A sleeve-shaped piston closes the top of an air gripper's 20 mm bore and slides on a 10.95 mm rod. Its lower end is the datum, which meets a flat 19.9 mm piston at one end of travel; even then, air must enter from a 1.5 mm hole in the bore wall centred 0.7 mm above the datum. A 2 mm thick yoke with a 14.1 mm hole rests 16.2 mm above the datum and takes the upward thrust, 132 N at 0.6 MPa. It seals with a 20 × 14 × 2.24 packing in the bore and an 11 × 15 × 2.8 lip seal on the rod, whose full size ends 17.4 mm above the datum at the other end of travel. Its own travel is 2.5 mm; 20,000 a year are wanted.

A 14 mm boss, 1.6 mm high, touches the other piston and leaves a ring 3 mm wide round it. The air hole opens into that ring, so closing pressure can act at once.

The packing's groove has its floor at 14 mm diameter and the lip seal's at 15 mm, so they would cut into each other at one height. They are set apart, at 3.2 to 5.7 mm and 8.5 to 11.7 mm. The wall under the packing is (14 − 11.05) / 2 = 1.5 mm. The lip seal stays on the full rod throughout.

The yoke lies on the 19.9 mm shoulder round a 13.9 mm collar, so the thrust goes through the shoulder. A standard 14 mm circlip in the collar only keeps the yoke from lifting off.

Everything is round, so the sleeve is turned from 6061-T6 and hard anodised for sliding in the bore and on the rod.

The part in CadQuery (millimetres):

```python
"""Outer piston. A sleeve on the rod, which closes the bore; the yoke lies on its shoulder, under a circlip."""

import cadquery as cq

EDGE = 0.3  # broken edges and the mouths of holes
BORE = 20
PISTON_GROOVE_D, PISTON_GROOVE_W = 14, 2.5  # double-acting packing 20 x 14 x 2.24
ROD_GROOVE_D, ROD_GROOVE_W = 15, 3.2  # U-cup 11 x 15 x 2.8
PISTON_D = BORE - 0.1
ROD_BORE = 11.05
ROD_D = ROD_BORE - 0.1  # 11 f8 after anodising
BOSS_D, BOSS_L = 14, 1.6
SLEEVE_L = 16.2
SLEEVE_SEAL_Z, ROD_SEAL_Z = 3.2, 8.5
COLLAR_D, COLLAR_L = 13.9, 4.4
COLLAR_GROOVE_D, COLLAR_GROOVE_W = 13.4, 1.1  # DIN 471 for a 14 shaft
YOKE_T = 2


def round_step(d, z, length):
    """A diameter on the z axis, from z upward."""
    return cq.Workplane("XY", origin=(0, 0, z)).circle(d / 2).extrude(length)


def ring(inner_d, outer_d, z, width):
    """A groove or ring about the z axis, from z upward."""
    return cq.Workplane("XY", origin=(0, 0, z)).circle(outer_d / 2).circle(inner_d / 2).extrude(width)


top = SLEEVE_L + COLLAR_L
sleeve = (
    round_step(PISTON_D, BOSS_L, SLEEVE_L - BOSS_L)
    .edges("%CIRCLE").chamfer(EDGE)
    .union(round_step(BOSS_D, 0, BOSS_L))
    .union(round_step(COLLAR_D, SLEEVE_L, COLLAR_L))
    .cut(round_step(ROD_BORE, 0, top))
)
sleeve = sleeve.faces(">Z").edges().chamfer(EDGE)
sleeve = sleeve.faces("<Z").edges(cq.selectors.RadiusNthSelector(0)).chamfer(EDGE)
sleeve = (
    sleeve
    .cut(ring(PISTON_GROOVE_D, BORE, SLEEVE_SEAL_Z, PISTON_GROOVE_W))
    .cut(ring(ROD_D, ROD_GROOVE_D, ROD_SEAL_Z, ROD_GROOVE_W))
    .cut(ring(COLLAR_GROOVE_D, BORE, SLEEVE_L + YOKE_T, COLLAR_GROOVE_W))
)

result = sleeve
```
